The lower half of a patrol robot's camera head keeps rain off the cameras while the head tilts 30° each way. Measured from the tilt axis, the upper half meets it 22 mm up, with M3 threads at ±69 mm, 62 mm ahead, and ±50 mm, 88 mm behind. The camera frame's floor is 41 mm down, with M3 nuts at ±40 mm, 80 and 98 mm ahead. A 46 × 2 mm window stands 165 mm ahead, 10 mm down. Below, a fixed ball of 56 mm radius about the axis needs a felt ring (85 × 100 × 3 mm) 38 mm down; the platform lies 87 mm down. Above it the head also pans 170° each way, about an upright axis that crosses the tilt axis. The platform's rounded rear corners reach 54 mm from the pan axis, and a stop screw's head stands 5 mm high on it, 36 mm from that axis. Each side takes a flasher, 84 × 32 mm, 44 mm behind, and a 30 mm microphone, 42 mm ahead, both with 10 mm stems. A 12 mm breather goes in the chin. We need 100 yearly.

So many seats on a curved body would need a mould with several slides, which 100 a year can't pay for. Sintered PA12 gives them all in one piece, painted against weather.

The wall is 2.5 mm. Flat pads stand out of the curved sides for flashers and microphones. A ring round the 46.4 mm window seat projects 6 mm, so the glass lies protected.

Underneath, a round skirt of 130 mm diameter sheds rain past the ball. Its lower edge follows an arc of 81 mm radius about the tilt axis, so at any tilt it clears the platform by 6 mm, but the stop screw's head by only 1 mm. The chin has even less room: with the head 30° down and panned toward a rear corner of the platform, under 1 mm is left, so release the tilt motor's brake and turn the head by hand through its whole range before its motors drive it. Inside the skirt a 2.5 mm shelf carries the felt ring, which rides on the ball. A rib down each side stiffens the skirt.

Screws enter from below through bosses with deep 6.6 mm counterbores. The four holes to the upper half are 3.8 mm for M3, because two sintered halves never shrink quite alike.

The part in CadQuery (millimetres):

```python
"""Head shell."""

import math
import cadquery as cq

SIDES = (-1, 1)
CLEAR = {3: 3.4, 4: 4.5, 5: 5.5, 6: 6.6}
PLATE = 3
HEAD_ROWS = [(-165, 62, -44, 60), (-110, 78, -48, 71), (-55, 85, -48, 79), (0, 86, -48, 84), (55, 80, -40, 86), (110, 64, -8, 86)]
HEAD_SEAM = 22
HEAD_WALL = 2.5
SKIRT_R = 65
SKIRT_BORE = 117
SKIRT_SWEEP = 81
COWL_SEAL = (85, 100, 3)
COWL_SEAL_Z = -38
HEAD_SCREWS = [(s * x, y) for s in SIDES for x, y in ((69, -62), (50, 88))]
HEAD_SCREW_HOLE = 3.8  # takes up the shrinkage of two sintered shells
CRADLE_FLOOR = -41
CRADLE_SCREWS = [(s * 40, y) for s in SIDES for y in (-98, -80)]
ZOOM_Z = -10
ZOOM_WINDOW = 46
BEACON_AT = (44, 2)
EAR_AT = (-42, 2)
CHIN_VENT, CHIN_VENT_Z, SKIRT_RIB_W = (-50, -118), -50, 8


def head_body(wall=0.0):
    """The head below its seam, lofted through its rows; with a wall, the room inside."""
    sections = []
    for y, half, chin, _ in HEAD_ROWS:
        top_x, top_z = half - wall, HEAD_SEAM + (1 if wall > 0 else 0)
        low_x, low_z = top_x - 0.06 * (HEAD_SEAM - chin), chin + wall
        corner = 22 - wall
        lean = math.atan2(top_x - low_x, top_z - low_z)
        reach = corner / math.tan((math.pi / 2 + lean) / 2)  # from the corner to the ends of its arc
        side_x, side_z = low_x + reach * math.sin(lean), low_z + reach * math.cos(lean)
        sections.append(
            cq.Workplane("XZ", origin=(0, y, 0))
            .moveTo(top_x, top_z)
            .lineTo(side_x, side_z)
            .tangentArcPoint((low_x - reach, low_z), relative=False)
            .lineTo(reach - low_x, low_z)
            .tangentArcPoint((-side_x, side_z), relative=False)
            .lineTo(-top_x, top_z)
            .close()
            .val()
        )
    body = cq.Workplane(obj=cq.Solid.makeLoft(sections))
    if wall > 0:
        back, front = HEAD_ROWS[0][0] + wall, HEAD_ROWS[-1][0] - wall
        body = body.intersect(cq.Workplane(origin=(0, (back + front) / 2, 0)).box(200, front - back, 200))
    return body


def rods(d, places, z, length):
    """Upright cylinders from a height, up or (with a negative length) down."""
    return cq.Workplane("XY", origin=(0, 0, z)).pushPoints(places).circle(d / 2).extrude(length)


HEAD_FACE = HEAD_ROWS[0][0]
BEACON_SIZE = (84, 32)
CENTRE = [(0, 0)]

skirt = rods(2 * SKIRT_R, CENTRE, -30, -SKIRT_SWEEP).intersect(
    cq.Workplane("YZ", origin=(-SKIRT_SWEEP, 0, 0)).circle(SKIRT_SWEEP).extrude(2 * SKIRT_SWEEP)
)
shell = head_body().union(skirt)
shell = shell.union(cq.Workplane("XZ", origin=(0, HEAD_FACE + 1, ZOOM_Z)).circle((ZOOM_WINDOW + 12) / 2).extrude(7))
for s in SIDES:  # flat pads on the curved sides
    shell = shell.union(cq.Workplane("YZ", origin=(s * 87, *BEACON_AT)).slot2D(*BEACON_SIZE).extrude(-s * 28))
    shell = shell.union(cq.Workplane("YZ", origin=(s * 87, *EAR_AT)).circle(15).extrude(-s * 8))
shell = shell.union(rods(24, [CHIN_VENT], CHIN_VENT_Z, 10))
for s in SIDES:  # a rib down each side of the skirt
    shell = shell.union(
        cq.Workplane("XZ")
        .polyline([(s * (SKIRT_R - 2), -30), (s * (SKIRT_R + 16), -30), (s * (SKIRT_R + 2), 4 - SKIRT_SWEEP), (s * (SKIRT_R - 2), 4 - SKIRT_SWEEP)])
        .close()
        .extrude(SKIRT_RIB_W / 2, both=True)
    )
shell = shell.cut(head_body(HEAD_WALL))

shell = (
    shell.union(rods(SKIRT_BORE + 2 * HEAD_WALL, CENTRE, COWL_SEAL_Z, -12))  # the shelf for the felt ring
    .cut(rods(SKIRT_BORE, CENTRE, COWL_SEAL_Z - HEAD_WALL, -SKIRT_SWEEP))
    .cut(rods(SKIRT_BORE, CENTRE, COWL_SEAL_Z, 10))
    .cut(rods(COWL_SEAL[0] + 1, CENTRE, COWL_SEAL_Z, -HEAD_WALL))
)

boss_room = head_body(HEAD_WALL / 2)
shell = shell.union(rods(11, HEAD_SCREWS, HEAD_SEAM, -70).intersect(boss_room))
shell = shell.union(rods(10, CRADLE_SCREWS, CRADLE_FLOOR, -10).intersect(boss_room))
for d, places, top in ((HEAD_SCREW_HOLE, HEAD_SCREWS, HEAD_SEAM), (CLEAR[3], CRADLE_SCREWS, CRADLE_FLOOR)):
    shell = shell.cut(rods(d, places, top, -PLATE)).cut(rods(6.6, places, top - PLATE, -70))

shell = shell.cut(cq.Workplane("XZ", origin=(0, HEAD_FACE - 6, ZOOM_Z)).circle((ZOOM_WINDOW + 0.4) / 2).extrude(-6))
shell = shell.cut(cq.Workplane("XZ", origin=(0, HEAD_FACE, ZOOM_Z)).circle((ZOOM_WINDOW - 6) / 2).extrude(-4))
shell = shell.cut(rods(12.2, [CHIN_VENT], CHIN_VENT_Z, 8))
for s in SIDES:
    shell = shell.cut(cq.Workplane("YZ", origin=(s * 87, 0, 0)).pushPoints([BEACON_AT, EAR_AT]).circle(5).extrude(-s * 14))

result = shell
```
